This piece joins a torch clamp to its bracket and lets the torch lean 10 degrees either way along the weld.

Datum: the pivot axis, at the bracket's face; "ahead" is along the weld.
- Bracket: a 4 mm steel leg with a pivot hole and an arc slot of 21 mm radius, centred straight ahead. An M5x14 screw with a 1 mm washer goes through each.
- Clamp, on the other side: two M4 threads, 8 mm ahead and 7.5 mm above and below the datum, 6.7 mm deep. It must stay insulated. A 2 mm phenolic sheet lies between, and each M4x14 screw (head 7 x 4 mm) sits in a phenolic bush with a flange of 10 x 2 mm and a neck of 5.9 mm, 4.2 mm long.

The bracket slides over your face when the angle is set. The hose pulls with 20 N, up to 170 mm above the pivot. Heat and spatter. 300 a year.

Two sets of screws come from opposite sides, and the clamp's must vanish below the face on which the bracket slides. That gives the thickness. A bush flange of 2 mm and a head of 4 mm need 6 mm; I sink them 7.5 mm, so the heads lie 1.5 mm under the face and don't touch the bracket. Another 4.5 mm of metal remains under the flange, just more than the bush's neck. The block is therefore 12 mm thick.

The pockets are 10.2 mm wide, which keeps the 7 mm heads 1.6 mm from the metal around them. The necks go through 6.1 mm holes.

Two M5 threads, at the pivot and 21 mm ahead, go right through. The screws use 9 mm of them. The hose's moment is 20 x 0.17 = 3.4 N m, or 162 N at the lock screw, which its friction holds.

The outline is 42 x 28 mm. It is milled from 6061 and anodised.

The model, in OpenSCAD:

```openscad
// Swivel block. About the travel pivot; z looks toward the torch, y down.

$fn = 96;

eps = 0.01;
TILT_LOCK_R = 21;
SWIVEL_X = [-12, 30];
SWIVEL_T = 12;
SWIVEL_H = 28;
JAW_SCREWS = [[8, 7.5], [8, -7.5]];
INSULATOR_D = 10;
INSULATOR_SLEEVE = 6;
INSULATOR_SEAT = 7.5;

// A rectangle with rounded corners.
module panel(u0, u1, v0, v1, r) {
    offset(r = r)
        offset(delta = -r)
            translate([u0, v0])
                square([u1 - u0, v1 - v0]);
}

module rod(d, z0, z1) {
    translate([0, 0, z0])
        cylinder(d = d, h = z1 - z0);
}

difference() {
    linear_extrude(SWIVEL_T)
        panel(SWIVEL_X[0], SWIVEL_X[1], -SWIVEL_H / 2, SWIVEL_H / 2, 1);

    // M5 threads for the pivot and the tilt lock
    for (x = [0, TILT_LOCK_R])
        translate([x, 0, 0])
            rod(5, -eps, SWIVEL_T + eps);

    // Jaw screws, with insulator seats in the z = 0 face
    for (p = JAW_SCREWS)
        translate(p) {
            rod(INSULATOR_SLEEVE + 0.1, -eps, SWIVEL_T + eps);
            rod(INSULATOR_D + 0.2, -eps, INSULATOR_SEAT);
        }
}
```
